Please design the short line that takes moist compressed air from a filter to a dryer. Its two neighbours are elbow fittings to ISO 8434-1, size 20S, for tube of 20 mm outside diameter. Their mouths face each other on one axis. Taking the tube stop in the first as datum, the stop in the second is 166.5 mm away. Each mouth guides the tube over 8 mm. The nuts, with their cutting rings, cover 25 mm at each end and must slide back for fitting. The filter's elbow is already in place; the dryer is pushed up afterwards, with its elbow on it.

The line carries 1.1 m³/min of free air at 16 bar; a safety valve opens at 17.6 bar. It is in the open, in a workshop. We build 600 machines a year with one line each.

Both mouths lie on one axis, so a straight tube does, with no bend to make or measure. I saw it to 166.5 mm from 20 × 2 steel tube in S235 and zinc plate it against workshop damp.

Pressure hardly matters to the wall: 1.76 × 8 / 2 = 7 MPa. The 2 mm are there for the cutting rings, which bite into the outside and need firm metal under them.

The 16 mm bore has 201 mm². At 16 bar the air takes up about 1.1 litres a second, so it moves at 5 to 6 m/s, which costs little pressure. Between the nuts 116 mm stay free, enough to slide each one back. The tube is 16 mm longer than the gap between the mouths, so it goes into the filter's elbow first, and the dryer's elbow is then pushed onto it. The ends are cut square, because they bear on the stops.

CAD program (FreeCAD, mm):

```python
"""Wet air pipe."""

import FreeCAD as App
import Part
from FreeCAD import Vector

ORIGIN = Vector(0, 0, 0)
PIPE_X = -321  # middle of the filter's elbow
DRYER_X = -655.5
DRYER_IN = (100, 700)
TUBE_D, TUBE_BORE = 20, 16  # ISO 8434-1 size 20S, nuts M30 x 2
ELBOW_SEAT = 34

# from the pre-filter outlet to the dryer inlet
length = (PIPE_X - ELBOW_SEAT) - (DRYER_X + DRYER_IN[0] + ELBOW_SEAT)
way = Vector(-1, 0, 0)

outside = Part.makeCylinder(TUBE_D / 2, length, ORIGIN, way)
inside = Part.makeCylinder(TUBE_BORE / 2, length, ORIGIN, way)

result = outside.cut(inside)
Part.show(result)
```
